This frame holds four finger drives in a prosthetic hand; 100 a year. Datum, mm: x across, z fingerward, y backward.

Knuckles (x,z,splay) at y 7: (-35,117.5,3°), (-13,123.5,1°), (9,118.5,-1°), (32,114,-4°); positive leans to -x.

Each drive follows its lane, 7.5 palmward. Heights from the knuckle:
- ø6.92 nut, sliding above -39
- ø9×4 thrust bearing, pushing up at -39 with 580 N
- M11×0.5 ring, shouldered at -43.2
- ø11.2 motor nose, -48.5 to -53, flat backward, must not turn; ø13 body below

Knuckle blocks slide in from above to -23 and sit on the frame's top at -10: T-foot 9.4×2.4, stem 7, sole y 6.6, ø3 dog at -19.5.

Palm face y -7.5: rear frame M3 (-2,77),(19,73); cover M2 (-23,90),(20,88).
Back: 6 wide strap, M3 (-2,84), seat y 2.5; board M2 (-22.5,80),(19.5,80), y 9.5.
Shells: ø3.7 pegs (-23.5,98.5),(20,96),(-2,99); M2 from above, seated 10 below the knuckles, y -5.2, 10.5 right of index, left of ring and little.

Leaning adds 500 N wristward.

Each nut, bearing, motor and knuckle guide must share one line, so all four lanes are cut in one block of 7075, milled and then bored along each splayed axis. The plate is 14 mm thick with the drives in its mid-plane, which leaves 1.5 mm of wall over the M11 thread, but only 1.0 mm beside it on the outer flanks of the index and little lanes.

The bore steps from 7 to 9 mm to make the bearing's shoulder: 580 N / 25 mm² = 23 MPa. A set screw on each motor nose stops it turning. The wall there is only 1.4 mm, so a 5 mm pad stands 2.3 mm proud and gives the M2.5 screw 3.7 mm of metal.

The T-slot lips are 2.5 mm thick. The top and bottom edges step with the lanes, with 2.6 mm inside corners for the cutter. Six slots, 2.5 wide and 8 deep, take out weight beside the nuts. The centres of their upper ends lie at -16.5 from the knuckle: at -14.5, the two beside the middle finger's nut would break through the inside corners of the stepped top edge by up to 0.3 mm, while at -16.5 they leave 1.1 mm of wall there. A 4 mm deep recess sinks the strap to its seat.

The model, in FreeCAD:

```python
"""Front chassis."""

import math
import FreeCAD as App
import Part
from FreeCAD import Vector

FINGERS = {"index": (-35, 117.5, 3), "middle": (-13, 123.5, 1), "ring": (9, 118.5, -1), "little": (32, 114, -4)}  # knuckle x, z, splay
KNUCKLE_Y = 7
LEAD_IN = 0.6
SCREW_Y = -7.5
COLLAR_T = 1.2
JOURNAL_L = 3.9
SHAFT_GAP = 0.4
NUT_BORE = 7
BEARING_D, THRUST_W, BEARING_TOP = 9, 4, -39  # F4-9M takes the grip
RING_D = 11
RING_PITCH = 0.5
RING_CUP = 1.15
TAP_ROOM = 0.75
END_FLOAT = 0.15  # the drive screw's play along its axis
NOSE_D = 11.2
NOSE_L = 4.5
NOSE_SEAT = 5
SET_SCREW_D = 2.5
PAD_W = 5
PAD_TOP = 1.8
COLLAR_Z = BEARING_TOP - THRUST_W - COLLAR_T
RING_SEAT = COLLAR_Z - END_FLOAT + RING_CUP
MOTOR_Z = COLLAR_Z - JOURNAL_L - SHAFT_GAP
TONGUE_W = 7
GUIDE_W = 9.5
GUIDE_T = 2.5
GUIDE_FLOOR = -0.5
GUIDE_TOP = 4.5
GUIDE_END = -23
GUIDE_PLAY = 0.1
LOCK_Z = -19.5
DOG_D = 3
DOG_DEPTH = 2.4
LANE_TOP, LANE_BOTTOM, LANE_HALF, LANE_STEP, FLANK_R = -10, MOTOR_Z - NOSE_L, 6.5, 9.5, 6
POCKET_X, POCKET_W, POCKET_DEPTH, POCKET_ENDS = 6.1, 2.5, 8, (-35, -16.5)  # lightening slots beside the nuts, clear of the top edge's inside corners
CHASSIS_FRONT, CHASSIS_BACK = -7.5, KNUCKLE_Y + GUIDE_FLOOR
CHASSIS_SCREWS = [(-2, 77), (19, 73)]
COVER_SCREWS = [(-23, 90), (20, 88)]
SHELL_PEGS, PEG_D = [(-23.5, 98.5), (20, 96), (-2, 99)], 4
SHELL_TABS = [("index", 10.5), ("ring", -10.5), ("little", -10.5)]
TAB_SCREW_Y = -12.2
TAB_THREAD = 4.2
BOARD_SCREWS = [(-22.5, 80), (19.5, 80)]
BOARD_Y = 9.5
COVER_THREAD = 5
BOARD_THREAD = 6
CORNER_R = 2.6  # inside corners of milled outlines
STRAP_X = -2
STRAP_W = 6
STRAP_SEAT = 2.5
STRAP_SCREW_Z = 84
Y, Z = Vector(0, 1, 0), Vector(0, 0, 1)
cos = lambda a: math.cos(math.radians(a))
KNUCKLE = {n: App.Placement(Vector(x, KNUCKLE_Y, z), App.Rotation(Y, -splay)) for n, (x, z, splay) in FINGERS.items()}


def point(frame, x=0, y=0, z=0):
    return frame.multVec(Vector(x, y, z))


def way(frame, direction):
    return frame.Rotation.multVec(direction)


def lane(name, x, z):
    """(x, z) in the hand of a place in a finger's lane."""
    p = point(KNUCKLE[name], x, 0, z)
    return p.x, p.z


def outline(plane, lobes):
    """A face bounded, anticlockwise, by tangents from lobe to lobe: (u, v) is a corner, (u, v, r) a circle, hollow if r < 0."""
    lobes, runs, edges = [(*c, 0)[:3] for c in lobes], [], []
    for (u, v, r), (p, q, s) in zip(lobes, lobes[1:] + lobes[:1]):
        t = math.atan2(q - v, p - u) - math.asin((s - r) / math.hypot(p - u, q - v))
        runs.append((Vector(u + r * math.sin(t), v - r * math.cos(t), 0), Vector(p + s * math.sin(t), q - s * math.cos(t), 0), t))
    for (u, v, r), before, after in zip(lobes, runs[-1:] + runs, runs):
        if r:
            t = before[2] + math.copysign((math.copysign(1, r) * (after[2] - before[2])) % math.tau, r) / 2
            edges.append(Part.Arc(before[1], Vector(u + r * math.sin(t), v - r * math.cos(t), 0), after[0]).toShape())
        edges.append(Part.LineSegment(after[0], after[1]).toShape())
    return Part.Face(Part.Wire(edges)).transformed(plane.toMatrix())


def polygon(plane, corners):
    """A face through corners, anticlockwise; (u, v, r) is a corner filleted to r."""
    lobes = []
    for a, b, c in zip(corners[-1:] + corners, corners, corners[1:] + corners[:1]):
        if len(b) == 3 and b[2]:
            corner = Vector(b[0], b[1], 0)
            p, q = Vector(a[0], a[1], 0) - corner, Vector(c[0], c[1], 0) - corner
            p.normalize()
            q.normalize()
            centre = corner + (p + q) * (b[2] / abs(p.cross(q).z))
            b = (centre.x, centre.y, math.copysign(b[2], q.cross(p).z))
        lobes.append(b)
    return outline(plane, lobes)


def rectangle(plane, u0, u1, v0, v1, r=0):
    return polygon(plane, [(u0, v0, r), (u1, v0, r), (u1, v1, r), (u0, v1, r)])


def at_y(y):
    """The (x, z) plane at y; it faces the palm side."""
    return App.Placement(Vector(0, y, 0), App.Rotation(Vector(1, 0, 0), 90))


def at_z(z, side):
    """The (x, y) plane at z, with x towards the given side."""
    return App.Placement(Vector(0, 0, z), App.Rotation(Y, 0 if side > 0 else 180))


def sink(at, along, d, angle=90):
    return Part.makeCone(d / 2, 0, d / 2 / math.tan(math.radians(angle / 2)), at, along)


def hole(at, along, d, depth):
    return Part.makeCylinder(d / 2, depth, at, along)


def tapped(at, along, d, pitch, depth):
    """A blind thread; the tap drill goes two pitches further."""
    return [
        hole(at, along, d, depth),
        hole(at, along, d - pitch, depth + 2 * pitch),
        sink(at + along * (depth + 2 * pitch), along, d - pitch, 140),
    ]


def knuckle_line():
    """The front chassis' stepped top edge between its outer lanes, from the little finger to the index."""
    points = []
    for a, b in (("little", "ring"), ("ring", "middle"), ("middle", "index")):
        high, low, side = (b, a, 1) if FINGERS[b][1] > FINGERS[a][1] else (a, b, -1)
        top = lane(high, side * LANE_HALF, LANE_TOP)
        splay = FINGERS[high][2]
        drop = (point(KNUCKLE[low].inverse(), top[0], 0, top[1]).z - LANE_TOP) / cos(splay - FINGERS[low][2])
        points += [(*lane(high, side * LANE_HALF, LANE_TOP - drop), CORNER_R), top][::side]
    return points


def motor_line():
    """Its stepped bottom edge, from the index to the little finger."""
    points = []
    for a, b in (("index", "middle"), ("middle", "ring"), ("ring", "little")):
        high, low, side = (b, a, -1) if FINGERS[b][1] > FINGERS[a][1] else (a, b, 1)
        top = lane(high, side * LANE_STEP, LANE_BOTTOM)
        across = point(KNUCKLE[low].inverse(), top[0], 0, top[1]).x
        points += [(*top, CORNER_R), lane(low, across, LANE_BOTTOM)][::side]
    return points


POCKETS = [[lane(name, side * POCKET_X, z) for z in POCKET_ENDS] for name in FINGERS for side in (-1, 1)][1:-1]

edge = [lane("index", -LANE_HALF, LANE_BOTTOM), *motor_line(), lane("little", LANE_HALF, LANE_BOTTOM),
        lane("little", LANE_HALF, LANE_TOP), *knuckle_line(), lane("index", -LANE_HALF, LANE_TOP)]
front, thick = CHASSIS_FRONT - KNUCKLE_Y, CHASSIS_BACK - CHASSIS_FRONT
stem, lip = TONGUE_W / 2 + GUIDE_PLAY, GUIDE_FLOOR + GUIDE_T

part = polygon(at_y(CHASSIS_BACK), edge).extrude(-Y * thick)
for name, side in (("index", -1), ("little", 1)):
    k = KNUCKLE[name]
    flank = [(LANE_HALF + 1, front - 1), (LANE_HALF + 1, 0), (LANE_HALF, 0), (LANE_HALF, front, FLANK_R), (-1, front), (-1, front - 1)]
    part = part.cut(polygon(k * at_z(0, side), flank).extrude(way(k, Z * (LANE_BOTTOM - 1))))

added, removed = [], []
for k in KNUCKLE.values():
    for side in (1, -1):
        rail = [(GUIDE_W / 2, GUIDE_FLOOR), (LANE_HALF, GUIDE_FLOOR), (LANE_HALF, GUIDE_TOP), (stem, GUIDE_TOP), (stem, lip), (GUIDE_W / 2, lip)]
        added.append(polygon(k * at_z(GUIDE_END, side), rail).extrude(way(k, Z * (LANE_TOP - GUIDE_END))))
    mouth, up = point(k, 0, SCREW_Y, LANE_BOTTOM), way(k, Z)
    removed += [
        hole(mouth, up, NUT_BORE, -LANE_BOTTOM),
        hole(mouth, up, BEARING_D, BEARING_TOP - LANE_BOTTOM),
        hole(mouth, up, RING_D - RING_PITCH, RING_SEAT - LANE_BOTTOM),
        hole(mouth, up, RING_D, RING_SEAT - LANE_BOTTOM - TAP_ROOM),
        hole(mouth, up, NOSE_D, NOSE_SEAT),
        sink(mouth, up, NOSE_D + LEAD_IN),
    ]
    pad = rectangle(k * at_y(PAD_TOP), -PAD_W / 2, PAD_W / 2, LANE_BOTTOM, LANE_BOTTOM + PAD_W)
    added.append(pad.extrude(-Y * (PAD_TOP - GUIDE_FLOOR)))
    removed.append(hole(point(k, 0, PAD_TOP, LANE_BOTTOM + PAD_W / 2), -Y, SET_SCREW_D, PAD_TOP - SCREW_Y))
    removed.append(hole(point(k, 0, GUIDE_FLOOR, LOCK_Z), -Y, DOG_D, DOG_DEPTH))
for ends in POCKETS:
    removed.append(outline(at_y(CHASSIS_FRONT), [(*end, POCKET_W / 2) for end in ends]).extrude(Y * POCKET_DEPTH))
for name, x in SHELL_TABS:
    removed += tapped(point(KNUCKLE[name], x, TAB_SCREW_Y, LANE_TOP), way(KNUCKLE[name], -Z), 2, 0.4, TAB_THREAD)
strap = rectangle(at_y(CHASSIS_BACK), STRAP_X - STRAP_W / 2 - 0.1, STRAP_X + STRAP_W / 2 + 0.1, 55, STRAP_SCREW_Z + 7.5, CORNER_R)
removed.append(strap.extrude(-Y * (CHASSIS_BACK - STRAP_SEAT)))
for x, z in (*CHASSIS_SCREWS, (STRAP_X, STRAP_SCREW_Z)):
    removed.append(hole(Vector(x, CHASSIS_FRONT, z), Y, 3, thick))
for x, z in BOARD_SCREWS:
    added.append(Part.makeCylinder(4.5 / 2, BOARD_Y - CHASSIS_BACK, Vector(x, CHASSIS_BACK, z), Y))
    removed += tapped(Vector(x, BOARD_Y, z), -Y, 2, 0.4, BOARD_THREAD)
for x, z in COVER_SCREWS:
    removed += tapped(Vector(x, CHASSIS_FRONT, z), Y, 2, 0.4, COVER_THREAD)
for x, z in SHELL_PEGS:
    removed.append(hole(Vector(x, CHASSIS_FRONT, z), Y, PEG_D, thick))
    removed.append(sink(Vector(x, CHASSIS_FRONT, z), Y, PEG_D + 0.8))

part = part.multiFuse(added).removeSplitter()
for tool in removed:
    part = part.cut(tool)

result = part.removeSplitter()
Part.show(result)
```
